Design the shaft that carries a helicopter's tail rotor. Datum: the rotor's teeter axis; distances inboard unless stated.

- Bearings 30 × 55 × 13 at 115 to 128 and 329 to 342 mm, with a spacer of 31 mm bore between them. A 35 mm seal runs at 106 to 114 mm.
- Bevel gear from 342 to 368 mm, with a 17-tooth spline of module 1.5, clamped by an M22 × 1.5 nut, 11 mm thick.
- The rotor hub teeters ±10° on two opposed screws with M12 × 10 threads, whose shoulders seat 18 mm from the shaft's axis. Just past that angle the shaft must stop it, against the walls of the hub's 49.6 mm wide opening.
- A 14 mm pitch rod slides through the middle in bushes of 16 mm outside diameter and 15 mm length, one at each end. A 5 mm pin across it, 38 mm outboard, must turn with the shaft and travel 13.5 mm either way.

Torque 200 N m at 2,600 rpm; thrust 1.4 kN, inboard. Five a year.

The pitch rod runs through the centre, so the shaft is a tube: bored 15 mm, with a 16 mm seat at each end for a bush. It is turned from thick-walled 42CrMo4 tube.

Diameters step up from the gear end, so gear, bearings and spacer all go on from there. The 30 mm part is 0.02 mm oversize along its whole length, so the bearings go on warmed by 80 °C, which opens their bores by 0.03 mm. The 35 mm part starts right at the outer bearing. Its shoulder takes the thrust, which pushes inboard, and its surface carries the seal.

The weakest place for torque is the 21.5 mm relief beside the spline: 200 N m / 1,490 mm³ = 134 MPa, safe in this steel.

At the rotor a 44 mm boss has two flats, 36 mm apart, on which the teeter screws seat. That leaves 10.5 mm down to the bore, enough for the M12 × 10 threads. The boss is 36 mm long, and its chamfered rims stop the hub at 10.4°: 22 × cos 10.4° + 17.5 × sin 10.4° = 24.8 mm, half the hub's opening. Beyond the boss, a slot 5.05 mm wide and 32 mm long drives the pin. The slot weakens only the outer end, which carries no rotor torque.

The part in build123d (millimetres):

```python
"""Tail rotor shaft. Z runs outboard along it, and the teeter axis lies at z = 390."""

import math
from build123d import *

SHAFT_FIT = 0.02
BACKLASH = 0.2
OUTPUT_SPLINE = (1.5, 17)
OUTPUT_BEARINGS = (48, 262)
OUTPUT_SEAT = 30 + SHAFT_FIT
TAIL_HUB_X = 390
TEETER_FLAT = 18
TEETER_PIN = (16, 18, 12, 10)
PITCH_STROKE = 13.5
DRIVE_PIN_Z = 38
CUT = Mode.SUBTRACT
X, Y, Z = Vector(1, 0, 0), Vector(0, 1, 0), Vector(0, 0, 1)


def polar(r, angle, z=0.0):
    return Vector(r * math.cos(math.radians(angle)), r * math.sin(math.radians(angle)), z)


def facing(at, way, across=None):
    """A place at a point, with its z along way."""
    way = Vector(way).normalized()
    across = Vector(across) if across else X if abs(way.X) < 0.9 else Y
    return Location(Plane(Vector(at), x_dir=across - way * across.dot(way), z_dir=way))


def outline(points, radius=0.0):
    """A flat face through corners (u, v) or (u, v, radius)."""
    edges, path = [], []
    for before, here, after in zip(points[-1:] + points[:-1], points, points[1:] + points[:1]):
        r, p = here[2] if len(here) > 2 else radius, Vector(*here[:2])
        a, b = (Vector(*before[:2]) - p).normalized(), (Vector(*after[:2]) - p).normalized()
        half = math.radians(a.get_angle(b)) / 2
        path.append((p + a * (r / math.tan(half)), p + (a + b).normalized() * (r / math.sin(half) - r), p + b * (r / math.tan(half))) if r else (p,))
    for this, following in zip(path, path[1:] + path[:1]):
        if len(this) == 3:
            edges.append(Edge.make_three_point_arc(*this))
        if (this[-1] - following[0]).length > 1e-6:
            edges.append(Edge.make_line(this[-1], following[0]))
    return Face(Wire(edges))


def prism(points, axis, start, end, radius=0.0):
    """An outline drawn through along X (its corners are y, z), Y (x, z) or Z (x, y)."""
    plane = {"X": Plane.YZ.offset(start), "Y": Plane.XZ.offset(-start), "Z": Plane.XY.offset(start)}[axis]
    return Solid.extrude(plane * outline(list(points), radius), {"X": X, "Y": Y, "Z": Z}[axis] * (end - start))


def block(x0, x1, y0, y1, z0, z1, radius=0.0):
    return prism([(x0, y0), (x1, y0), (x1, y1), (x0, y1)], "Z", z0, z1, radius)


def rod(d, start, end):
    start, end = Vector(start), Vector(end)
    return Solid.make_cylinder(d / 2, (end - start).length, Plane(facing(start, end - start)))


def section(profile, edge=0.5):
    """The half section of a round piece from corners (diameter, z) or (diameter, z, fillet), with its outside corners chamfered."""
    corners = [Vector(d / 2, z) for d, z, *_ in profile]
    sense = sum(a.cross(b).Z for a, b in zip(corners, corners[1:] + corners[:1]))
    points = []
    for before, p, after, (_, _, *radius) in zip(corners[-1:] + corners[:-1], corners, corners[1:] + corners[:1], profile):
        a, b = before - p, after - p
        outside = edge and p.X > 0 and b.cross(a).Z * sense > 0 and abs(a.get_angle(b) - 90) < 1 and min(a.length, b.length) > 2.5 * edge
        points += [(q.X, q.Y) for q in (p + a.normalized() * edge, p + b.normalized() * edge)] if outside else [(p.X, p.Y, *radius)]
    return Plane.XZ * outline(points)


def drill(d, places, way, depth):
    """Holes from each of the places into the piece."""
    add([rod(d, Vector(at), Vector(at) + Vector(way) * depth) for at in places], mode=CUT)


def rectangle(u0, u1, v0, v1, radius=0):
    return [(u0, v0, radius), (u1, v0, radius), (u1, v1, radius), (u0, v1, radius)]


def involute(radius, base):
    angle = math.acos(min(base / radius, 1))
    return math.tan(angle) - angle


def tooth_half(module, teeth, radius, thinner=0.0, pressure=20):
    """Half the angle that an involute tooth takes at a radius."""
    pitch = module * teeth / 2
    base = pitch * math.cos(math.radians(pressure))
    return math.degrees((math.pi * module / 2 - thinner) / (2 * pitch) + involute(pitch, base) - involute(radius, base))


def gear_face(module, teeth, thinner=BACKLASH, tip=1.0, root=1.25):
    """A spur gear's outline with a tooth on +x."""
    pitch, edges = module * teeth / 2, []
    start = max(pitch * math.cos(math.radians(20)), pitch - root * module)
    radii = [start + (pitch + tip * module - start) * s for s in (0, 0.4, 1)]
    for k in range(teeth):
        flank = lambda k, side: [polar(r, 360 * k / teeth + side * tooth_half(module, teeth, r, thinner)) for r in radii]
        up, down, following = flank(k, -1), flank(k, 1)[::-1], flank(k + 1, -1)
        edges += [Edge.make_three_point_arc(*up), Edge.make_three_point_arc(up[-1], polar(radii[-1], 360 * k / teeth), down[0]), Edge.make_three_point_arc(*down)]
        floor = [down[-1], *(p.normalized() * (pitch - root * module) for p in (down[-1], following[0]) if start > pitch - root * module + 0.01), following[0]]
        edges += [Edge.make_line(a, b) for a, b in zip(floor, floor[1:])]
    return Face(Wire(edges))


def cut_teeth(module, teeth, z0, z1, thinner=BACKLASH):
    """Cuts outside teeth between two heights."""
    blank = rod(module * (teeth + 2) + 2, (0, 0, z0), (0, 0, z1))
    add(blank - Solid.extrude(Pos(0, 0, z0) * gear_face(module, teeth, thinner, 1.1), Z * (z1 - z0)), mode=CUT)


def cut_spline(spline, z0, z1):
    cut_teeth(*spline, z0, z1, 0.1)


inner, outer = OUTPUT_BEARINGS
hub, end = TAIL_HUB_X, TAIL_HUB_X + 72
outside = [(22, 9), (22, 21.5), (19.5, 21.5), (19.5, 25), (28.5, 25), (28.5, inner - 11), (21.5, inner - 11), (21.5, inner + 0.5), (OUTPUT_SEAT, inner + 0.5), (OUTPUT_SEAT, outer + 13), (35, outer + 13), (35, hub - 18), (44, hub - 18), (44, hub + 18), (28, hub + 18), (28, end)]
with BuildPart() as shaft:
    revolve(section(outside + [(16, end), (16, end - 15), (15, end - 15), (15, 24), (16, 24), (16, 9)]), Axis.Z)
    cut_spline(OUTPUT_SPLINE, 25, inner - 11)
    for side in (1, -1):
        add(block(-30, 30, *sorted((side * TEETER_FLAT, side * 30)), hub - 18, hub + 18), mode=CUT)
        drill(TEETER_PIN[2], [(0, side * TEETER_FLAT, hub)], -Y * side, 15)
    add(prism(rectangle(-2.525, 2.525, hub + DRIVE_PIN_Z - PITCH_STROKE - 2.5, hub + DRIVE_PIN_Z + PITCH_STROKE + 2.5, 2.5), "Y", -20, 20), mode=CUT)

result = shaft.part
```
